A drone's arm folds at a fork and tongue. This pin locks it straight for flight, and the crew pulls it right out by hand to fold the arm.

Datum: the fork's top face, with the pin vertical.
- Fork: 41 mm high, with reamed 8 mm holes through both cheeks and a 0.5 mm lead-in at the top.
- Tongue: 24.6 mm high, between the cheeks, with the same hole. When the arm is pushed straight by hand, the holes may be 0.5 mm out of line.
- An R-clip of 1.6 mm wire, made for 6 to 8 mm pins, keeps the pin in place. It sits just under the fork.
- Load: 1.45 kN across the pin at each cheek.
- Used with gloves, in dust and dew, several times a day.
- Needed: 1,200 a year.

Strength is easy here: 1.45 kN on a 7.96 mm shank is 29 MPa in shear. Wear and handling decide the rest. Stainless 420 can be hardened and ground after turning, so dust in the holes does it little harm.

The shank has 0.04 mm of play in the reamed holes, enough to slide by hand. It reaches 7 mm below the fork. Its tip tapers at 15° and takes 0.8 mm off the radius, so it finds holes that are 0.5 mm out and draws them into line.

A 2 mm cross hole, 2.6 mm below the fork, takes the clip's wire and leaves 1.8 mm between wire and fork. The head is a knurled knob, 13 mm across and 9 mm high, for gloved fingers. The 0.5 mm fillet under it fits inside the fork's lead-in, so the knob sits flat.

The part in FreeCAD (millimetres):

```python
"""Lock pin."""

import math
import FreeCAD as App
import Part
from FreeCAD import Vector

PIN_D = 8
FORK_H = 41
PIN_PLAY = 0.04
UNDER_HEAD_R = 0.5
KNOB_D, KNOB_H, LOCK_TAIL, LOCK_CHAMFER = 13, 9, 7, 0.8
LOCK_TAPER = LOCK_CHAMFER / math.tan(math.radians(15))  # the tip draws the three holes into line
CLIP_HOLE_D = 2
CLIP_DROP = 2.6


def circles_at(shape, z, radius):
    """The circular edges about z at a height, with the given radius."""
    return [e for e in shape.Edges
            if isinstance(e.Curve, Part.Circle)
            and abs(e.CenterOfMass.z - z) < 1e-4
            and abs(e.Curve.Radius - radius) < 1e-4]


r, tip = (PIN_D - PIN_PLAY) / 2, -FORK_H - LOCK_TAIL
taper = Part.makeCone(r - LOCK_CHAMFER, r, LOCK_TAPER, Vector(0, 0, tip))
shank = Part.makeCylinder(r, -tip - LOCK_TAPER, Vector(0, 0, tip + LOCK_TAPER))
knob = Part.makeCylinder(KNOB_D / 2, KNOB_H)  # knurled
pin = taper.multiFuse([shank, knob]).removeSplitter()
pin = pin.makeFillet(UNDER_HEAD_R, circles_at(pin, 0, r))
pin = pin.makeChamfer(LOCK_CHAMFER, circles_at(pin, KNOB_H, KNOB_D / 2))
clip_hole = Part.makeCylinder(CLIP_HOLE_D / 2, 2 * PIN_D,
                              Vector(-PIN_D, 0, -FORK_H - CLIP_DROP), Vector(1, 0, 0))

result = pin.cut(clip_hole)
Part.show(result)
```
